- Holds the lower end of a thin sheet cover over a motor's sockets, at the foot of a platform leg.
- Datum: the leg's axis, on the upper face of an 89 mm square end plate; the cover is on the -x side.
- Lies on that end plate. Two 10 mm spacer tubes stand on it at (-31.8, -31.8) and (31.8, 31.8), each with a long M6 screw through it that clamps the stack.
- The motor's rear starts at z = 8. It is 80 mm square, with its corners cut back by 14 mm.
- The cover's inner face lies at x = -44.5. It is held by M3 screws from outside at y = ±30, z = 10.
- A channel encloses the leg at y = ±45.5.
- Load: the cover's weight and knocks from hands. The leg swings and tilts.
- 360 a year.

Only 8 mm lie between the end plate and the motor, and the cover's screws need threads at the side. An angle of 3 mm sheet does both. Its base is clamped under the spacer tubes, so it needs no fixings of its own. One edge turns up 16 mm to meet the cover.

That edge stands between x = -44.5 and -41.5, which leaves 1.5 mm to the motor. The M3 screws reach further in than that, but at y = ±30 their ends fall into the motor's cut-back corners.

The edge is 78 mm wide and tapped directly, with six pitches of M3 thread in 3 mm of S235. These holes sit only 4 mm above the bend, where folding would distort them, so they are drilled after it. The base also has a 50 mm hole in its middle. The piece is laser-cut, folded and powder-coated.

The model, in build123d:

```python
"""Cover bracket. Lies on the bottom plate; the motor cover is screwed to its upturned edge."""

import math
from itertools import product as pairs
from build123d import *

HANDS = (1, -1)
CLEAR = {3: 3.4, 4: 4.5, 5: 5.5, 6: 6.6, 8: 9}  # clearance holes
SECTION, SECTION_R = 90, 4
GUARD_Z = (76, 103, 200)
GUARD_SCREW_Y, GUARD_SCREW_Z = 30, 70
END_PLATE_W = SECTION - 1
END_PLATE_Z = (54, 60)
BRACKET_T, BRACKET_W, BRACKET_HOLE_D = 3, 78, 50  # carries the motor cover
MOTOR_PCD = 90
ORIGIN = Vector()


def cos(degrees):
    return math.cos(math.radians(degrees))


def sin(degrees):
    return math.sin(math.radians(degrees))


def tan(degrees):
    return math.tan(math.radians(degrees))


def square(offset):
    return list(pairs((-offset, offset), repeat=2))


class Outline(BaseSketchObject):
    """A polygon through (x, y) corners; (x, y, r) rounds that corner."""

    def __init__(self, *corners, mode=Mode.ADD):
        points = [Vector(c[0], c[1]) for c in corners]
        ends = []
        for k, (p, c) in enumerate(zip(points, corners)):
            back, on = (points[k - 1] - p).normalized(), (points[(k + 1) % len(points)] - p).normalized()
            r, half = c[2] if len(c) > 2 else 0, back.get_angle(on) / 2
            ends.append((p + back * r / tan(half), p + (back + on).normalized() * (r / sin(half) - r), p + on * r / tan(half)) if r else (p, None, p))
        edges = []
        for before, (start, middle, end) in zip([ends[-1], *ends], ends):
            if (start - before[2]).length > 1e-6:
                edges.append(Edge.make_line(before[2], start))
            if middle is not None:
                edges.append(Edge.make_three_point_arc(start, middle, end))
        face = Face(Wire(edges))
        super().__init__(face if face.normal_at().Z > 0 else -face, 0, None, mode)


def holes(points, d):
    with Locations(*points):
        Circle(d / 2, mode=Mode.SUBTRACT)


def bend(plane, a, b, angle, thickness, radius):
    """Bends the edge a-b of a sheet that lies on the plane, left of that edge; a positive angle folds up.
    Gives the plane that the flange lies on: x runs from b to a, y away from the bend."""
    a, b = plane.from_local_coords(a), plane.from_local_coords(b)
    up = plane.z_dir * thickness
    hinge = Axis(a + plane.z_dir * (thickness + radius if angle > 0 else -radius), (a - b) * angle)
    add(Solid.revolve(Face(Wire.make_polygon([a, b, b + up, a + up])), abs(angle), hinge))
    turned = lambda v: v.rotate(Axis(ORIGIN, hinge.direction), abs(angle))
    return Plane(hinge.position + turned(b - hinge.position), a - b, turned(plane.z_dir))


MOTOR_SCREWS = square(MOTOR_PCD / 2 * cos(45))
END_SCREWS = MOTOR_SCREWS[::3]

half, root, start = BRACKET_W / 2, 2 * BRACKET_T - END_PLATE_W / 2, END_PLATE_Z[1] + 2 * BRACKET_T
with BuildPart() as bracket:
    with BuildSketch():
        Outline((root, -half), (half, -half, SECTION_R), (half, half, SECTION_R), (root, half))
        Circle(BRACKET_HOLE_D / 2, mode=Mode.SUBTRACT)
        holes(END_SCREWS, CLEAR[6])
    extrude(amount=BRACKET_T)
    with BuildSketch(bend(Plane.XY, (root, half), (root, -half), 90, BRACKET_T, BRACKET_T)):
        Outline((0, 0), (BRACKET_W, 0), (BRACKET_W, GUARD_Z[0] - start, 2), (0, GUARD_Z[0] - start, 2))
        holes([(half + hand * GUARD_SCREW_Y, GUARD_SCREW_Z - start) for hand in HANDS], 3)
    extrude(amount=BRACKET_T)

result = bracket.part
```
